The sheet guard round a positioner's slewing gear is held down at four points, and each needs a small foot. That makes 480 a year.

The guard is a 3 mm steel band standing upright on a flat steel plate; each half weighs about 3.5 kg and has two feet. Seen from above, the band curves outward with a radius of 300 mm at two feet and 125 mm at one, and is straight at the fourth. The plate has an M6 thread 15 mm outside the band's outer face at each foot, for a 16 mm screw with a washer 12 across and 1.6 thick. The screw should engage at least 9 mm.

The plate tilts as far as 135°, so the guard also hangs from its feet. Allow for a knock that lifts the band with 300 N at one foot. The screws are undone from above for service, amid spatter and grease.

A flat square does the job: 30 × 30 × 4 mm in S235, laser cut and welded to the band along one edge. The hole sits in its middle, 15 mm from that edge, so the square has no right or wrong way round.

A 300 N lift at the band bends the tab across the hole. There the section is 23.4 × 4 mm, and 300 × 15 / 62.4 gives 72 MPa. With the washer, 4 mm of thickness leaves the M6 × 16 screw 10.4 mm of thread.

The hole is 6.6 mm, which absorbs a little welding error. I leave the welded edge straight. Against the 125 mm curve its corners stand off by only 0.9 mm, which the weld bridges, so one shape fits every position.

CAD program (CadQuery, mm):

```python
"""Guard tab."""

import cadquery as cq

TAB_W, TAB_T = 30, 4
CLEAR = {4: 4.5, 5: 5.5, 6: 6.6, 8: 9, 10: 11, 12: 13.5, 16: 17.5, 20: 22}


def make_guard_tab():
    return (
        cq.Workplane("XY")
        .rect(TAB_W, TAB_W)
        .circle(CLEAR[6] / 2)
        .extrude(TAB_T)
    )


result = make_guard_tab()
```
